When the robot drifts to the left in a duct, this arm's roller must meet the wall before the front wheel does, and when it hits a flange the arm takes 100 N straight backwards. From the middle of the left rail's front end, at its top face, the roller, a 5 × 16 × 5 mm ball bearing on an upright M5 screw, stands 78 mm out and 101 mm ahead, and an M5 screw goes down to the suction frame below, 17 mm out and 34 mm ahead. The rail is 12 mm square with its upper 6 mm cut away over the last 30.4 mm, where an M4 screw passes 6 mm astern, up into a 12 mm square post that stands on the arm, and another threads in 24 mm astern, under the hood's foam seal, which presses on the arm's top; lifting the robot pulls up with 100 N at 41 mm ahead, wet disinfectant is about, and ten are needed a year.

The arm leaves the rail at 26.5 degrees, which takes it straight to the frame's screw, then turns outward to the roller. It is 12 mm wide and 12 mm high like the rail, with its lower half cut away over the overlap so that the tops are flush.

That halved end is the weak place. At the M4 hole, 100 N on a 78 mm lever gives 7,800 N mm, on 12 × 6 mm less a 4.5 mm hole: 57 MPa. Lifting bends it the thin way with 100 × 47 = 4,700 N mm on 45 mm³: 104 MPa. That suits 304, which also stands the disinfectant bare.

At the roller the arm grows to 15 mm high. A 6 mm slot takes the 5 mm bearing and two 0.5 mm shims, and leaves cheeks of 4.5 mm, the upper one drilled and the lower one tapped M5. The end is rounded to 6 mm radius, so the roller stands 2 mm proud of it. The outline is laser-cut from plate; underside, slot and overlap are milled.

The part in build123d (millimetres):

```python
"""Left guide arm. The middle of the rail's front end, at its top face, is at (70, -153, 0); +x is outward, -y ahead and +z up."""

from math import acos, cos, radians, sin, tan
from build123d import *

UP = (0, 0, 1)
DOWN = (0, 0, -1)
PITCH = {3: 0.5, 4: 0.7, 5: 0.8, 6: 1}
CLEAR = {3: 3.4, 4: 4.5, 5: 5.5, 6: 6.6}
BAR = 12  # rails, guide arms and posts
RAIL_X = 70
RAIL_FRONT = -153
LAP_L = 30
LAP_SCREW_Y = -129
ARM_SPLAY, ARM_SCREW_AT = 26.5, 38
FRONT_ROLLER = (148, -254)
FORK_H = 15
FORK_SLOT = 6
FORK_L = 8
FORK_RAMP = 14
FORK_THROAT = 11
REAR_POST = (RAIL_X, RAIL_FRONT + BAR / 2)


def contour(corners):
    """Lines and arcs (start, end, radius) through corners (x, y) or (x, y, c): c > 0 chamfers the corner, c < 0 rounds it. An arc that turns left has a positive radius."""
    points, out = [Vector(c[0], c[1]) for c in corners], []
    here = points[0]
    for before, corner, after, given in zip(points, points[1:], points[2:], corners[1:]):
        size = given[2] if len(given) > 2 else 0
        u, v = (corner - before).normalized(), (after - corner).normalized()
        back = size if size >= 0 else -size * tan(acos(u.dot(v)) / 2)
        out += [(here, corner - u * back, 0), (corner - u * back, corner + v * back, 0 if size >= 0 else -size if u.cross(v).Z > 0 else size)]
        here = corner + v * back
    return [((a.X, a.Y), (b.X, b.Y), r) for a, b, r in [*out, (here, points[-1], 0)] if (a - b).length > 1e-6]


def shape(corners, plane=Plane.XY):
    """The closed sketch through these corners."""
    with BuildSketch(plane) as sketch:
        with BuildLine():
            for a, b, r in contour([*corners, corners[0]]):
                RadiusArc(a, b, -r) if r else Line(a, b)
        make_face()
    return sketch.sketch


def hole(at, along, d, depth, **more):
    return dict(at=tuple(at), along=tuple(along), d=d, depth=depth, **more)


def tapped(at, along, size, length, pitch=None, depth=None):
    """A thread of that length, in a hole drilled three pitches deeper unless its depth is given."""
    pitch = pitch or PITCH[size]
    return hole(at, along, round(size - pitch, 1), depth or round(length + 3 * pitch, 1), tap=size, tap_depth=length, pitch=pitch)


def sunk(at, along, size, depth):
    """For an ISO 10642 screw."""
    return hole(at, along, CLEAR[size], depth, countersink=round(2.24 * size, 2))


def drills(holes):
    """What the drills, taps and countersinks take away."""
    cutters = []
    for h in holes:
        plane, r = Plane(origin=h["at"], z_dir=h["along"]), h["d"] / 2
        cutters += [Solid.make_cylinder(r, h["depth"], plane), Solid.make_cone(r, 0, r * tan(radians(31)), plane.offset(h["depth"]))]
        if "tap" in h:
            cutters.append(Solid.make_cylinder(h["tap"] / 2, h["tap_depth"], plane))
        if "countersink" in h:
            cutters.append(Solid.make_cone(h["countersink"] / 2, 0, h["countersink"] / 2, plane))
    return cutters


ARM_SCREW = (RAIL_X + ARM_SCREW_AT * sin(radians(ARM_SPLAY)), RAIL_FRONT - ARM_SCREW_AT * cos(radians(ARM_SPLAY)))


def fork_holes(x, y):
    return [hole((x, y, 0), DOWN, 5.1, FORK_H / 2), tapped((x, y, -FORK_H), UP, 5, FORK_H / 2 - 1, depth=FORK_H / 2 + 0.3)]


def fork_cuts(x, y):
    """The slot for the roller at x, y, and the metal that comes off the arm's underside up to the fork."""
    with BuildPart() as cuts:
        extrude(shape([(0, -BAR), (x - FORK_L - FORK_RAMP, -BAR), (x - FORK_L, -FORK_H), (0, -FORK_H)], Plane.XZ.offset(-y)), amount=150, both=True)
        with Locations((x, y, -FORK_H / 2)):
            Box(2 * FORK_THROAT, 2 * BAR, FORK_SLOT)
    return cuts.part


def front_arm_holes(side):
    return [*fork_holes(side * FRONT_ROLLER[0], FRONT_ROLLER[1]), hole((side * ARM_SCREW[0], ARM_SCREW[1], 0), DOWN, CLEAR[5], BAR + 1),
            hole((side * RAIL_X, REAR_POST[1], 0), DOWN, CLEAR[4], BAR / 2 + 1), sunk((side * RAIL_X, LAP_SCREW_Y, 0), DOWN, 4, BAR / 2 + 1)]


def front_arm_blank():
    (x, y), h = FRONT_ROLLER, BAR / 2
    knee = RAIL_X + (RAIL_FRONT - y) * tan(radians(ARM_SPLAY))
    a, b = h * tan(radians(ARM_SPLAY / 2)), h * tan(radians(45 - ARM_SPLAY / 2))
    with BuildPart() as arm:
        extrude(shape([(RAIL_X + h, RAIL_FRONT + LAP_L), (RAIL_X - h, RAIL_FRONT + LAP_L), (RAIL_X - h, RAIL_FRONT - a, -5), (knee - b, y - h, -2), (x + h, y - h, -h), (x + h, y + h, -h),
                       (knee + b, y + h, -3), (RAIL_X + h, RAIL_FRONT + a, -5)]), amount=FORK_H, dir=DOWN)
    return arm.part


with BuildPart() as arm:
    add(front_arm_blank())
    add(fork_cuts(*FRONT_ROLLER), mode=Mode.SUBTRACT)
    with Locations((RAIL_X, RAIL_FRONT + LAP_L / 2, -BAR)):
        Box(2 * BAR, LAP_L + 0.4, BAR, mode=Mode.SUBTRACT)
    add(drills(front_arm_holes(1)), mode=Mode.SUBTRACT)

result = arm.part
```
